Each side wall of an RF matching unit's electronics tunnel needs a carrier for two stepper motors that turn the capacitors behind the wall, and it must also screen their couplings, since one capacitor shaft carries up to 1.1 kV of RF. From the wall's face and the midpoint between the shafts, the shafts lie 46 mm to either side and the motors' front faces 54 mm out; each motor is 42.3 mm square, weighs 0.33 kg, gives 0.4 N m and has a 22 mm pilot and M3 threads on a 31 mm square, and between motor and wall run a 20 mm coupling, clamped by screws from the cover's side, and the capacitor's 24 mm neck. The wall has M4 threads 83.5 mm to either side, 28 mm toward the cover and 12 mm away from it; the cover lies 42 mm from the shafts and fans start 28 mm beyond them, in air at 15 to 40 °C, with 600 needed a year.

Motors that must stand 54 mm off a wall, with live parts in between, call for a box. Laser-cut and folded aluminium 5052-H32, 2 mm thick, makes carrier and screen in one piece.

The motor plate has two 22.3 mm holes that centre the pilots in line with the capacitor shafts. Three sides fold back toward the wall. The fourth stays open so that the coupling screws can be reached, and ends 1 mm from the cover, which closes it.

The long side's outer face is 27 mm from the shafts, 1 mm short of the fans. Inside, the live neck still has 13 mm of air to that side and 14 mm to the nearer short one. The long side stops 0.5 mm before the wall, so only the feet touch.

The feet turn outward with four 4.5 mm holes. Both motors at full torque load them with only 800 / 167 = 5 N on each side. A conductive conversion coat joins box and wall electrically.

CAD program (OpenSCAD, mm):

```openscad
// Drive box. Carries a wall's two motors and screens their couplings; the cover closes its open side. The origin is on the wall.

$fn = 96;

SHEET = 2;
FLANGE = 18;
BEND = 2 * SHEET;
CLEAR_3 = 3.4;
CLEAR_4 = 4.5;
DRIVE_Z = 44;
LOAD_Y = 15;
TUNE_Y = -77;
MOTOR_PITCH = 31;
MOTOR_PILOT = 22;
BOX_DEPTH = 54;
BOX_HALF = 74;
BOX_TOP = 27;
BOX_HOLES = [for (x = [-28, 12], side = [-1, 1]) [x, side * (BOX_HALF + 9.5)]];
eps = 0.01;

low = SHEET + 1 - DRIVE_Z;
high = BOX_TOP - BEND;
half = BOX_HALF - BEND;
motors = [for (side = [-1, 1]) [0, side * (LOAD_Y - TUNE_Y) / 2]];

// Opens a sheet whose underside is at z = bottom.
module bore(diameter, bottom, at = [[0, 0]]) {
    for (p = at)
        translate([p[0], p[1], bottom - eps])
            cylinder(d = diameter, h = SHEET + 2 * eps);
}

// A square bend of inside radius t and its leg; the origin is where the sheet's outer face ends.
// It runs along x, bends out to y and rises along z. A short tail laps into the sheet.
module flange(width, length = FLANGE, t = SHEET) {
    rotate([90, 0, 90])
        linear_extrude(width) {
            translate([-t, 0])
                square(t);
            intersection() {
                translate([0, 2 * t])
                    difference() {
                        circle(2 * t);
                        circle(t);
                    }
                square(2 * t);
            }
            translate([t, 2 * t])
                square([t, length - 2 * t]);
        }
}

difference() {
    union() {
        translate([low, -half, -BOX_DEPTH])
            cube([high - low, 2 * half, SHEET]);
        translate([high, half, -BOX_DEPTH])
            rotate([0, 0, -90])
                flange(2 * half, BOX_DEPTH - 0.5);
        for (side = [0, 1])
            mirror([0, side, 0]) {
                translate([low, half, -BOX_DEPTH])
                    flange(high - low, BOX_DEPTH - BEND);
                translate([low, BOX_HALF - SHEET, -BEND])
                    mirror([0, 1, 0])
                        rotate([90, 0, 0])
                            flange(high - low, FLANGE + 1);
            }
    }
    bore(MOTOR_PILOT + 0.3, -BOX_DEPTH, motors);
    bore(CLEAR_3, -BOX_DEPTH,
         [for (m = motors, x = [-1, 1], y = [-1, 1]) m + [x, y] * MOTOR_PITCH / 2]);
    bore(CLEAR_4, -SHEET, BOX_HOLES);
}
```
